- Holds one middle wheel arm down against the chassis. The left and right ones together keep a tall robot upright.
- Needs: about 1.35 N m with the arm level, and 10 to 12 N m/rad.
- Datum: the arm's pivot axis along y, x outboard, z up.
- On the arm: a 22 mm mandrel round the pivot from y = -17 to -32.6, with a chassis wall at y = -33; and an anvil whose face at x = 15, y = -10 to -26.5, z = 20 to 26 is pushed outboard.
- On the wall: a closed eye of 4.4 mm bore and 8 mm length at x = -47, y = -30, z = 20. Its bore rises inboard at 40 degrees.
- The arm swings 23 degrees up and 32 down. A wheel that drops may leave the spring slack, but it must stay in place.
- Soil and dust; 20 a year.

The eye's bore sets the wire at 4 mm, and the rate then sets its length. A coil of 28 mm mean diameter and 850 degrees has 208 mm of wire, and the legs count for some 23 more: 206 000 x 12.6 / 231 = 11 N m/rad. Seven degrees of preload give the 1.35 N m. A spring coiled to the 850 degrees that it has in place would give nothing with the arm level. So it is coiled, and modelled, to 843 degrees at 28.2 mm mean diameter. Its free legs stand 57 degrees apart, and the level arm winds them to 50.

With the arm level, the coil is 14.4 mm long and fits between arm and wall. Its 24 mm bore shrinks to about 23 at full bump, so it never grips the 22 mm mandrel.

The short leg is straight and 26 mm long, and only lies on the anvil. Below 7 degrees of droop the anvil leaves it and the wheel falls by its own weight. The long leg, 54 mm, passes right through the eye, which keeps the slack spring where it belongs.

At full bump the spring is wound by 30 degrees: 5.8 N m, or about 1050 MPa with curvature. Coiled, nickel-plated spring steel takes that; the life is to be tested.

The model, in CadQuery:

```python
"""Middle spring. On the housing's mandrel: the short leg lies on the anvil, the long one passes through the eye of the section's stud. A wheel that drops leaves it slack, but held in place by that eye.

Drawn free, as it is coiled. The level arm winds it by its 7 degrees of preload, to 850 degrees and 28 mm mean diameter. The coil's axis is z and its middle the origin, which then lies at x = -1, y = -24.8, z = 0 from the brief's datum. Here x points outboard, y up and z to the chassis wall."""

import math

import cadquery as cq

ANVIL_ZS = (20, 26)
MIDDLE_SPRING = (4, 14.1, 4.4, 843, 7)  # the free coil, before its preload; 11 N m/rad, so the pair holds the box upright with 39 N m/rad; 1050 MPa at the stop
LONG_LEG = 54


def coil_ends(spring):
    """Where the wire leaves a left-hand coil about z, and which way: first below, then above."""
    _, radius, pitch, wrap, _ = spring
    half = wrap / 360 * pitch / 2
    turn = math.radians(-wrap)
    return (
        (cq.Vector(radius, 0, -half), cq.Vector(0, 1, 0)),
        (
            cq.Vector(radius * math.cos(turn), radius * math.sin(turn), half),
            cq.Vector(math.sin(turn), -math.cos(turn), 0),
        ),
    )


wire_d, radius, pitch, _, _ = MIDDLE_SPRING
ends = coil_ends(MIDDLE_SPRING)

path = cq.Wire.makeHelix(pitch, 2 * ends[1][0].z, radius, center=ends[0][0] - cq.Vector(radius, 0, 0), lefthand=True)
part = (
    cq.Workplane(cq.Plane(origin=ends[0][0], xDir=(1, 0, 0), normal=(0, -2 * math.pi * radius, pitch)))
    .circle(wire_d / 2)
    .sweep(path, isFrenet=True)
)

for (root, way), length in zip(ends, (ANVIL_ZS[1], LONG_LEG)):
    plane = cq.Plane(origin=root, xDir=(0, 0, 1), normal=way)
    # the pitch runs out smoothly into the leg; drawn as a knuckle
    part = part.union(cq.Workplane(plane).sphere(wire_d / 2 + 0.06))
    part = part.union(cq.Workplane(plane).circle(wire_d / 2).extrude(length))

result = part
```
